- One sheet of the stator core of a brushless motor whose magnets turn outside it. The bonded stack is 10 mm high.
- 75,000 sheets a year, for 1,500 stacks.
- Inside, the stack is bonded on a fixed seat of 76.9 mm diameter. A 2.5 mm pin, centred on radius 38.5 mm, keys it.
- Outside, 30 flat magnets pass with their faces 53.8 mm from the axis.
- It carries 36 coils, one to a tooth, wound by a needle that needs 1.5 mm to pass. The slots get 0.2 mm of insulating coat.
- Each tooth carries 63 µWb at peak, reversing at up to 1,000 Hz.
- Torque is 6 N m at peak.

At 1,000 Hz thick sheet would waste power in eddy currents, so I use 0.2 mm electrical steel, fifty to a stack. That means a grade such as NO20; the listed M270-35A is a 0.35 mm grade and only stands in for it. At 75,000 a year a progressive die pays for itself and keeps every slot alike.

The teeth are 3.6 mm wide: 63 µWb over 3.6 × 10 mm is 1.75 T, about as far as this steel should go. The flux splits two ways behind a tooth, so a yoke of 2.1 mm sees 1.5 T.

Each tooth ends in a shoe 5.6 mm wide that gathers flux and keeps the coil on. Once coated, neighbouring shoes stand 3 mm apart, which lets the needle through. The outside radius of 53.3 mm leaves 0.5 mm of air gap.

The bore is 77 mm, with 0.05 mm all round for the bond. The key notch lies behind a tooth, where the tooth's root makes up for only part of the steel it takes from the yoke. Between the notch and the slot's corner on each side 1.5 mm is left, and half the tooth's flux over 1.5 × 10 mm is 2.1 T, so these necks saturate at peak flux. They are only about a millimetre long and cost that one tooth of the 36 a few per cent of its flux at most, which I accept.

The part in CadQuery (millimetres):

```python
"""Lamination."""

from math import cos, hypot, radians, sin, sqrt
import cadquery as cq

GLUE = 0.05  # bond line
TEETH, FIRST_TOOTH = 36, 5
EPOXY = 0.2
STATOR_R, COATED_SHOE_X, COATED_SHOE_W, SHOE_CORNER = 53.3, 51.5, 6, 0.4
SHOE_X, SHOE_W = COATED_SHOE_X + EPOXY, COATED_SHOE_W - 2 * EPOXY
STATOR_BORE_R, YOKE_R, TOOTH_W, SLOT_CORNER = 38.5, 40.6, 3.6, 0.2
SHEET_T = 0.2
KEY_D, KEY_ANGLE = 2.5, 225  # dowel between seat and yoke


def polar(r, angle):
    return r * cos(radians(angle)), r * sin(radians(angle))


def core_outline():
    half_pitch = 180 / TEETH
    root_x = sqrt(YOKE_R**2 - (TOOTH_W / 2) ** 2)
    tip_x = sqrt(STATOR_R**2 - (SHOE_W / 2) ** 2)

    def turned(x, y, angle):
        c, s = polar(1, angle)
        return x * c - y * s, x * s + y * c

    outline = cq.Workplane("XY").moveTo(*turned(root_x, -TOOTH_W / 2, FIRST_TOOTH))
    for i in range(TEETH):
        angle = FIRST_TOOTH + 2 * half_pitch * i
        outline = (
            outline.lineTo(*turned(SHOE_X, -TOOTH_W / 2, angle))
            .lineTo(*turned(SHOE_X, -SHOE_W / 2, angle))
            .lineTo(*turned(tip_x, -SHOE_W / 2, angle))
            .threePointArc(polar(STATOR_R, angle), turned(tip_x, SHOE_W / 2, angle))
            .lineTo(*turned(SHOE_X, SHOE_W / 2, angle))
            .lineTo(*turned(SHOE_X, TOOTH_W / 2, angle))
            .lineTo(*turned(root_x, TOOTH_W / 2, angle))
            .threePointArc(
                polar(YOKE_R, angle + half_pitch),
                turned(root_x, -TOOTH_W / 2, angle + 2 * half_pitch),
            )
        )
    return outline.close()


def corners(part, *radii):
    """Upright edges at the given distances from the axis."""
    return part.edges("|Z").filter(
        lambda e: any(abs(hypot(e.Center().x, e.Center().y) - r) < 0.01 for r in radii)
    )


lamination = core_outline().extrude(SHEET_T)
lamination = corners(lamination, hypot(SHOE_X, SHOE_W / 2), STATOR_R).fillet(SHOE_CORNER)
lamination = corners(lamination, hypot(SHOE_X, TOOTH_W / 2), YOKE_R).fillet(SLOT_CORNER)

bore = cq.Workplane("XY").circle(STATOR_BORE_R).extrude(SHEET_T)
key = (
    cq.Workplane("XY")
    .moveTo(*polar(STATOR_BORE_R, KEY_ANGLE))
    .circle(KEY_D / 2 + GLUE)
    .extrude(SHEET_T)
)

result = lamination.cut(bore).cut(key)
```
